Below the mouth of a bead processor its front is open, and the circuit board shows. Close it with a white panel that stays in place when the hood and its two cheeks are lifted straight up.

Datum: front edge of the bed plate x = 0, its underside z = 0, the middle y = 0.

- Bed: 10 thick, with M3 threads in its front edge at y = 0 and ±110, z = 6.
- Cheeks: inner faces at y = ±168. Their front edge is upright at x = 4, turns forward at z = 82 and runs toward a corner at x = 18, z = 107, whose rounding of 12 leaves the chin at x = 16. The panel's face should follow it.
- A shelf inside reaches x = 6 between z = 99 and 107.
- A drip tray lies on the shelf and reaches out over the panel to x = 52, between y = ±70. Its underside is at z = 107.
- A bulkhead stands in front at x = 17, up to z = 86. The processor is lowered in behind it, already assembled.
- The floor is at z = 0. Splashes of reagent. Quantity: 150 a year.

The panel has one bend and carries nothing, so I cut it from 4 mm white ABS on a router and bend it hot over a form. A laser would melt and brown the edges, and ABS gives off hydrogen cyanide under it. Router and form need no mould, and the colour goes through.

It screws only to the bed, with three M3 screws through its foot. Hood and cheeks therefore slide up past it. The bulkhead leaves only 11 in front of the screws' heads, too little for a key, so the panel goes on before the processor is lowered in. At 335.4 wide it leaves 0.3 to each cheek, a fine joint that still doesn't rub.

The upright part lies on the bed's edge, so its face is at x = 4, flush with the cheeks. It starts 2 above the floor. At z = 82 it turns forward by 29 degrees with a 12 mm radius. The lean follows the cheeks and also carries the inner face past the shelf, with almost 3 to spare. The upper edge ends at x = 16, z = 103.5, just below the chin. By then it is above the bulkhead. Its rear corner is the highest point, at z = 105.5, and stays 1.5 under the drip tray.

The gap between shelf and panel widens upward, from almost 3 to 6.5 at the panel's rear corner. Left open, it lets reagent that runs off the shelf beside the tray fall on to the bed, where the circuit board is. So once the panel is screwed on, and before the hood goes on, this gap is filled along the whole shelf with neutral silicone sealant, smoothed from the shelf's upper edge down to the panel's rear corner. That is a fall of 1.5, and what runs off the shelf's front then flows on over the panel's upper edge. Squeezed foam would bend the panel's free top forward, out of line with the cheeks; sealant doesn't push. None may stand out past the panel's ends, where the cheeks slide, and it has to be cut before the panel can come off.

CAD program (build123d, mm):

```python
"""Apron. It stays on the bed, so that the hood and its cheeks lift straight off after their four screws.

Drawn with x from the axis of the processor's turntable and z from the bench: the brief's datum lies at x = 88, z = 98.
"""

import math
from typing import NamedTuple
from build123d import *

RIGHT = (1, 0, 0)
LEFT = (-1, 0, 0)
BACK = (0, 1, 0)
UP = (0, 0, 1)
BOTH = (-1, 1)
CUT = Mode.SUBTRACT
HOME = Location()


def row(count, pitch, middle=0):
    return [middle + (k - (count - 1) / 2) * pitch for k in range(count)]


def about(middle, *offsets):
    return [middle + side * offset for offset in offsets for side in BOTH]


CLEAR = {2: 2.4, 2.5: 2.9, 3: 3.4, 4: 4.5, 5: 5.5, 6: 6.6, 8: 9}
COUNTERBORE = {2: 4.4, 3: 6.5, 4: 8.2}
BUTTON = "ISO7380"
SUNK = "ISO10642"
BASE_Z = 92
BASE_T = 6
FLOOR_Z = BASE_Z + BASE_T
SHELL_HALF = 178
SHELL_CHEEK = 10
SHELL_T = 4
CHIN_X = 106
CHIN_Z = 205
APRON_X = 92
CHASSIS_HALF = SHELL_HALF - SHELL_CHEEK
BED_Z = FLOOR_Z + 10


class Screws(NamedTuple):
    """A set of like screws. heads: where each bears; way: from head to tip; grip: what it passes before it bites; sunk: its counterbore."""
    kind: str
    m: float
    length: float
    grip: float
    way: tuple
    heads: list
    sunk: float = 0

    def nuts(self, frame=HOME, behind=0):
        return [frame * facing(Vector(head) + Vector(self.way) * (self.grip + behind), self.way) for head in self.heads]

    def places(self, *frames):
        return [frame * facing(head, -Vector(self.way)) for frame in frames or [HOME] for head in self.heads]


def facing(point, way):
    """A place at the point, with its z along the way."""
    way = Vector(way)
    return Location(Plane(point, x_dir=BACK if abs(way.X) > 0.9 else RIGHT, z_dir=way))


def inset(corners, by, closed=True):
    """Corners (a, b) or (a, b, radius), each side moved to its left; the arcs keep their centres."""
    points, moved = [Vector(c[0], c[1]) for c in corners], []
    for k, corner in enumerate(corners):
        into, onward = (points[k] - points[k - 1]).normalized(), (points[(k + 1) % len(points)] - points[k]).normalized()
        if not closed:
            into, onward = onward if k == 0 else into, into if k == len(points) - 1 else onward
        shift = Vector(-into.Y - onward.Y, into.X + onward.X) * (by / (1 + into.dot(onward)))
        radius = [r - math.copysign(1, into.cross(onward).Z) * by for r in corner[2:]]
        moved.append(((points[k] + shift).X, (points[k] + shift).Y, *radius))
    return moved


def outline(*corners):
    """A closed sketch through corners (a, b) or (a, b, radius)."""
    points, turns = [Vector(c[0], c[1]) for c in corners], []
    for k, (corner, point) in enumerate(zip(corners, points)):
        back, on = (points[k - 1] - point).normalized(), (points[(k + 1) % len(points)] - point).normalized()
        if len(corner) > 2 and corner[2] > 0:
            half = math.acos(back.dot(on)) / 2
            leg, rise = corner[2] / math.tan(half), corner[2] / math.sin(half) - corner[2]
            turns.append((point + back * leg, point + (back + on).normalized() * rise, point + on * leg))
        else:
            turns.append((point,))
    edges = []
    for turn, following in zip(turns, turns[1:] + turns[:1]):
        if len(turn) == 3:
            edges.append(Edge.make_three_point_arc(*turn))
        if (following[0] - turn[-1]).length > 1e-6:
            edges.append(Edge.make_line(turn[-1], following[0]))
    return Face(Wire(edges))


def folded(corners, thickness):
    """The section of a bent sheet: one face runs through the corners, and the sheet lies to its left."""
    return [*corners, *reversed(inset(corners, thickness, closed=False))]


def slab(axis, start, end, corners, mode=Mode.ADD):
    """Extrudes an outline along an axis. Its corners are (y, z) for "x", (x, z) for "y" and (x, y) for "z"."""
    plane, way = {"x": (Plane.YZ.offset(start), RIGHT), "y": (Plane.XZ.offset(-start), BACK), "z": (Plane.XY.offset(start), UP)}[axis]
    extrude(plane * outline(*corners), amount=abs(end - start), dir=Vector(way) * math.copysign(1, end - start), mode=mode)


def rods(points, way, d, length, mode=Mode.ADD):
    with Locations(*[facing(point, way) for point in points]):
        Cylinder(d / 2, length, align=(Align.CENTER, Align.CENTER, Align.MIN), mode=mode)


def drill(points, way, d, depth):
    rods(points, way, d, depth, CUT)


def clearance(*sets):
    """The holes that screws pass, with their countersinks and counterbores."""
    for s in sets:
        drill(s.heads, s.way, CLEAR[s.m], s.grip)
        if s.kind == SUNK:
            with Locations(*[facing(head, s.way) for head in s.heads]):
                Cone(1.12 * s.m, CLEAR[s.m] / 2, 1.12 * s.m - CLEAR[s.m] / 2, align=(Align.CENTER, Align.CENTER, Align.MIN), mode=CUT)
        if s.sunk:
            drill(s.heads, -Vector(s.way), COUNTERBORE[s.m], s.sunk)


APRON_SCREWS = Screws(BUTTON, 3, 10, SHELL_T, LEFT, [(APRON_X, y, BED_Z - 4) for y in row(3, 110)])
# Once it is screwed on, silicone sealant fills the gap between its inner face and the shelf
APRON = [(APRON_X, FLOOR_Z + 2), (APRON_X, 180, 12)]

with BuildPart() as part:
    slab("y", *about(0, CHASSIS_HALF - 0.3), folded([*APRON, (CHIN_X - 2, CHIN_Z - 3.5)], SHELL_T))
    clearance(APRON_SCREWS)

result = part.part
```
